Front cover for an open-fronted steel switch box, opened to change fuses. The box is 515 x 245 mm outside, its rim all in one plane. Measure x from the line end, y from the lower wall, and depth back from the rim.

At the far end two 50 mm butt hinges, centred at y 55 and 190, are welded to the cover. Their leaves lie in a plane 2.5 mm outside the box's end and cover depths 1.5 to 14 mm. Near the line end a latch 2.5 mm thick comes out through the cover at x 7 to 9.5. Its body sweeps y 111 to 132; its nose reaches down to y 106.5 and must catch on the cover by 4 mm. An interlock catch with a flat foot, 17 x 25, is welded inside at x 26.5.

Keep it light, as the plug is lifted from a ladder. Dust should not fall straight in.

A shallow tray in 1.5 mm DC01, laser-cut and folded, sits on the box's rim and overlaps it all round. It weighs about 1.8 kg.

The gap to the box is 1 mm a side, which takes up paint and folding error. That makes the tray 520 x 250 outside, and puts its end rim exactly in the hinges' plane: 1 + 1.5 = 2.5 mm. The rims are 16 mm deep overall, so they reach 14.5 mm behind the box's rim and back the whole hinge leaf.

Two folds can't meet in a corner, so each bend stops short in a relief. Beyond it the flat rims run on to within 0.3 mm of each other and close the corner.

The latch comes through a slot 7 x 26. Its lower edge is at y 110.5, which gives the nose its 4 mm of hold, and its upper edge at 136.5 clears the swing.

CAD program (FreeCAD, mm):

```python
"""Cover.

The origin is at the middle of the box's rim; x runs towards the line end, y up from the lower wall and z out of the box.
LATCH_SLOT_AT alone is measured from the line end and the lower wall, so its x is negative.
"""

import math

import FreeCAD as App
import Part
from FreeCAD import Vector

LENGTH = 515
WIDTH = 245
SHEET = 1.5
COVER_RIM = 16
COVER_GAP = 1
PLAY = 0.2
LATCH_SLOT_AT = (-7.5, 123.5)
LATCH_SLOT = (7, 26)


def outline(half, top, bottom, radius, y):
    """Edges of an upside-down U with rounded corners, from left to right, in the XZ direction at y."""
    x, z = half - radius, top - radius
    d = radius * math.sqrt(0.5)
    left = Part.Arc(Vector(-half, y, z), Vector(-x - d, y, z + d), Vector(-x, y, top))
    right = Part.Arc(Vector(x, y, top), Vector(x + d, y, z + d), Vector(half, y, z))
    return [
        Part.makeLine(Vector(-half, y, bottom), Vector(-half, y, z)),
        left.toShape(),
        Part.makeLine(Vector(-x, y, top), Vector(x, y, top)),
        right.toShape(),
        Part.makeLine(Vector(half, y, z), Vector(half, y, bottom)),
    ]


def bent(half, bottom, t, y):
    """Section of a bent strip, with an inner radius of t."""
    outer = outline(half + t, t, bottom, 2 * t, y)
    inner = outline(half, 0, bottom, t, y)
    right = Part.makeLine(Vector(half + t, y, bottom), Vector(half, y, bottom))
    left = Part.makeLine(Vector(-half, y, bottom), Vector(-half - t, y, bottom))
    return Part.Face(Part.Wire(outer + [right] + inner[::-1] + [left]))


half_l, half_w, rim = LENGTH / 2 + COVER_GAP, WIDTH / 2 + COVER_GAP, SHEET - COVER_RIM
parts = []
for angle, half, reach in ((0, half_l, half_w), (90, half_w, half_l)):
    amount = reach - SHEET - 1
    pieces = [bent(half, rim, SHEET, -amount).extrude(Vector(0, 2 * amount, 0))]
    # the rims run on past the reliefs, and close the corners
    amount = reach - PLAY
    for x in (-half - SHEET, half):
        pieces.append(Part.makeBox(SHEET, 2 * amount, -SHEET - 1 - rim, Vector(x, -amount, rim)))
    parts += [piece.rotated(Vector(0, 0, 0), Vector(0, 0, 1), angle) for piece in pieces]
cover = parts[0].multiFuse(parts[1:]).removeSplitter()

latch_slot = Part.makeBox(
    LATCH_SLOT[0],
    LATCH_SLOT[1],
    SHEET,
    Vector(
        LATCH_SLOT_AT[0] + LENGTH / 2 - LATCH_SLOT[0] / 2,
        LATCH_SLOT_AT[1] - WIDTH / 2 - LATCH_SLOT[1] / 2,
        0,
    ),
)

result = cover.cut(latch_slot).removeSplitter()
Part.show(result)
```
